At each end of a dribbler's roller this part closes the bearing's seat and also serves as the journal on which a kicking lever swings. Datum: the roller's axis on the arm's inner face, measured inward.

- Arm: a 9 mm H7 hole with the bearing 1 mm below the face. Its inner ring is 5.6 mm outside and spins.
- Two M1.6 × 4 screws, class 12.9 and tightened to 0.25 N m, level with the axis and 8.2 mm each side of it, enter the arm 2.9 mm.
- Roller shaft: 5 mm, passing through. The rubber starts 8 mm from the face.
- Lever: bronze bush, 8 mm bore, 4.5 mm long, between 3 and 7.5 mm from the face; it swings 25°.
- Room round the axis: 11 mm radius, but only 9 mm above, to the motor's gearhead, and 6.4 mm below, where the arm's face swells 2.5 mm inward.
- Load on the lever's journal: about 970 N, in a hard kick with the ball off centre.
- Carpet fibre must stay out of the bearing. 24 a year.

The hard part is the blow: 970 N lands 5.25 mm off the seat and pries at the flange. Hub and flange are therefore one piece, milled from 7075-T6. About the flange's lower edge, 6.2 mm from the axis, the blow pulls at the screws with 970 × 5.25/6.2 = 820 N; at 0.25 N m the two clamp with about 1,560 N, which takes class 12.9.

The hub is 7.94 mm outside with a 5.6 mm bore. At its root the stress is 970 × 2.45/37 = 64 MPa, and the bush presses on it with about 27 MPa. The bore leaves only 0.3 mm round the shaft, a narrow path for fibre.

A 0.9 mm spigot centres the cap in the bearing's own hole, so lever and roller share an axis. It is relieved to 7 mm inside, clear of the spinning ring.

The flange is 2.8 mm thick, 0.2 mm short of the lever. It is an oval, with ears only where the screws are, and stays within 10.9 mm of the axis. Above and below it reaches only 6.2 mm, 0.2 mm clear of the arm's swelling. The counterbores leave 1.1 mm under the heads.

The model, in build123d:

```python
"""Bearing cap. Its seat on Z = 0, the spigot toward +Z, the lever's hub toward -Z."""

from functools import cache
from math import acos, degrees, radians, tan
from build123d import *

SMALL, MEDIUM, SCREW = 1.6, 2, 2.5  # screw sizes; the cap's screws are M1.6
CLEARANCE = {SMALL: 1.8, MEDIUM: 2.2, SCREW: 2.8}
SINK = {SMALL: 3.3, SCREW: 4.8}  # counterbores
LEAD = 0.3  # lead-in chamfers
INNER = 43
BEARING_D = 9
SHOULDER_D = 7
CAP_T, CAP_R, CAP_EAR_R, CAP_EAR, CAP_SCREW, CAP_SINK = 2.8, 6.2, 4.9, 6, 8.2, 1.7
CAP_SPIGOT, SPIGOT_PLAY, HUB_D, HUB_PLAY, CAP_BORE = 0.9, 0.03, 8, 0.06, 5.6
WEDGE_W = 80
LEVER_T = 4.5
LEVER_X = WEDGE_W / 2 - LEVER_T  # the levers' inner faces
HUB_L = INNER - CAP_T - LEVER_X


class Bore(BasePartObject):
    """A stepped hole down the local Z axis: (diameter, depth) pairs, with a lead-in and a drill's point if asked."""

    def __init__(self, *steps, lead=0, point=False):
        rim, top = [(0, 0)] + [(steps[0][0] / 2 + lead, 0)] * bool(lead), lead
        for d, depth in steps:
            rim += [(d / 2, -top), (d / 2, -depth)]
            top = depth
        rim.append((0, -top - point * d / 2 / tan(radians(70))))
        section = Face(Wire.make_polygon([(r, 0, z) for r, z in rim]))
        super().__init__(Solid.revolve(section, 360, Axis.Z), mode=Mode.SUBTRACT)


def top(z, *points):
    """Places on a face that looks along +Z."""
    return Locations(*[Pos(*p, z) for p in points])


def under(z, *points):
    """Places on a face that looks along -Z."""
    return Locations(*[Pos(*p, z) * Rot(X=180) for p in points])


def turned(*steps):
    """The half section of a turned piece on the XZ plane, from corners (diameter, z)."""
    with BuildSketch(Plane.XZ) as sketch:
        Polygon(*[(d / 2, z) for d, z in steps], align=None)
    return sketch.sketch


@cache
def cap_outline():
    lean = degrees(acos((CAP_R - CAP_EAR_R) / CAP_EAR))
    with BuildSketch() as sketch:
        with BuildLine():
            crown = CenterArc((0, 0), CAP_R, lean, 180 - 2 * lean)
            ear = CenterArc((CAP_EAR, 0), CAP_EAR_R, -lean, 2 * lean)
            flank = Line(ear @ 1, crown @ 0)
            mirror([ear, flank], Plane.YZ)
            mirror([crown, flank, flank.mirror(Plane.YZ)], Plane.XZ)
        make_face()
    return sketch.sketch


hub, spigot, end = HUB_D - HUB_PLAY, BEARING_D - SPIGOT_PLAY, -CAP_T - HUB_L
with BuildPart() as part:
    extrude(cap_outline(), CAP_T, dir=(0, 0, -1))
    revolve(turned((0, end), (hub - 2 * LEAD, end), (hub, end + LEAD), (hub, 0), (spigot, 0), (spigot, CAP_SPIGOT), (0, CAP_SPIGOT)), Axis.Z)
    with top(CAP_SPIGOT, (0, 0)):
        Bore((SHOULDER_D, CAP_SPIGOT), (CAP_BORE, CAP_SPIGOT - end))
    with under(-CAP_T, (-CAP_SCREW, 0), (CAP_SCREW, 0)):
        Bore((SINK[SMALL], CAP_SINK), (CLEARANCE[SMALL], CAP_T))

result = part.part
```
